A robot vacuum's roller housing floats while its dust bin stays still. This duct carries dirt and air between them, at up to 5.5 kPa below the outside pressure.

Datum: robot centre, x to the rear, heights from the floor. The passage is 52 mm wide and runs from 28 to 40 mm high, with 3 mm corners. The housing's spigot ends at x = 8.4. Its wall is 1.2 mm, with a bead 1.7 mm proud of the passage at x = 7.4, on the top and sides. The housing swings about a cross axis at x = -56, height 19 mm: 7.5 degrees up and 1.5 degrees down.

The fixed wall lies at x = 17 to 19, with a notch 60.4 mm wide from 23 to 43 mm high. The notch is open below, and the floor behind it, 23 to 25 mm high, is cut back to x = 20.2. Beside the passage the bin's flat front stands at x = 20.4, and the bin is lifted out upward for emptying. The housing must come off for service. We need 300,000 a year.

The duct has to bend with little force and seal at both ends, so it is one soft piece of TPE, injection moulded and stripped off its core.

At full float the top of the spigot end moves 8 mm up and 3 mm away. The straight distance to the fixed wall grows to about 14.5 mm. Two folds, 5 mm high and 0.65 mm thick, give 22 mm of wall over that gap, so the bellows unfolds rather than stretches. But on its own, full suction at full float shuts it: with rubber of 4 MPa, 5.5 kPa bows the slack wall inward by about 7 mm from above and 5 mm from below, and the passage is only 12 mm high. So a hoop of 1 mm stainless wire is glued into the outer groove between the folds. It halves the span, which takes the bow to about a sixteenth, 0.4 mm, and the wire itself sags by less than 0.5 mm. The groove's floor is 0.8 mm wide, so that the wire lies on it. The hoop is welded shut, 53.3 by 13.3 mm inside with 3.65 mm corners, and the soft cuff and first fold are squeezed through it. It is a piece of its own; the program draws only its seat.

The cuff is 1.45 mm thick and a quarter millimetre small on every side. It stretches over the spigot and its bead and holds without glue, so the housing can be taken off.

At the other end a flange, 60 mm wide and 1.9 mm thick, stands in the notch and is glued in at its top and sides. Beyond it a thin flared lip reaches about 0.35 mm past the bin's front face. The bin presses it back as it slides in, and the suction draws it tighter. With glue at top and sides alone, a strip of the flange 3 mm high and 52 mm long hangs free over the open notch, and full suction pulls it millimetres away from the bin, against 0.35 mm of overlap. So the flange has a foot 60 mm wide, from x = 17.1 to 20.1 and from 23 to 25 mm high, glued to the floor's edge. Suction on half a fold's height pulls there with 0.0055 x 2.5 = 0.014 N per mm. At the passage's edge the flange then gives by about 0.07 mm and the foot by 0.13 mm, 0.2 mm in all, and the lip still reaches the bin.

CAD program (CadQuery, mm):

```python
"""Suction duct. A soft bellows with 22 mm of wall between cuff and flange, of which the housing's float takes 15. The cuff is stretched over the bead of the housing's spigot;
the bin presses on the flared lip, and the suction draws both tight. A wire hoop, glued in between the folds, keeps them from closing the passage."""

import cadquery as cq

WALL = 2
BAY_Z = 21
FLOOR_Z = BAY_Z + WALL
FLOOR_TOP = FLOOR_Z + WALL
BIN_X = (20, 70)
THROAT_HALF = 26
THROAT_Z = (28, 40)


def block(x0, x1, y0, y1, z0, z1):
    return cq.Workplane("XY", origin=(x0, y0, z0)).box(x1 - x0, y1 - y0, z1 - z0, centered=False)


BEAD = ((7, 0.8), (7.2, 1.7), (7.6, 1.7), (8.2, 0.8))
CUFF, CUFF_SKIN = ((5.7, 0.95), (8.45, 0.95)), ((5.7, 2.4), (8.45, 2.4))
BELLOWS = (8.8, 1.4), (10.2, 5), (10.8, 5), (12, 0), (13.8, 0), (15, 5), (15.6, 5), (17, 0), (BIN_X[0] - 1, 0), (BIN_X[0] + 0.75, 1)  # two folds with the 1 mm hoop's seat between them, neck and lip
BELLOWS_WALL = 0.65


def round_throat(*stations):
    sections = [
        cq.Sketch()
        .rect(2 * (THROAT_HALF + g), THROAT_Z[1] - THROAT_Z[0] + 2 * g)
        .vertices()
        .fillet(3 + g)
        .reset()
        .moved(cq.Location(cq.Vector(0, sum(THROAT_Z) / 2, x)))
        for x, g in stations
    ]
    return cq.Workplane("YZ").placeSketch(*sections).loft(ruled=True)


def spigot_bead():
    """On top and at the sides, where the float pulls."""
    return round_throat(*BEAD).intersect(block(0, 20, -40, 40, THROAT_Z[0] + 3, 50))


ways = [(cq.Vector(*b) - cq.Vector(*a)).normalized() for a, b in zip(BELLOWS, BELLOWS[1:])]
mitres = [cq.Vector(-(a + b).y, (a + b).x) * (1 / (1 + a.dot(b))) for a, b in zip(ways, ways[1:])]
skin = [
    (x + way.x * BELLOWS_WALL, g + way.y * BELLOWS_WALL)
    for (x, g), way in zip(BELLOWS[1:], (*mitres, cq.Vector(0, 1.2)))
]

result = (
    round_throat(*CUFF_SKIN, *skin)
    .union(block(BIN_X[0] - 2.9, BIN_X[0] - 1, -THROAT_HALF - 4, THROAT_HALF + 4, FLOOR_TOP, THROAT_Z[1] + 3))
    .union(block(BIN_X[0] - 2.9, BIN_X[0] + 0.1, -THROAT_HALF - 4, THROAT_HALF + 4, FLOOR_Z, FLOOR_TOP))  # the flange's foot, glued to the floor's edge
    .cut(round_throat(*CUFF, *BELLOWS))
    .cut(spigot_bead())
)
```
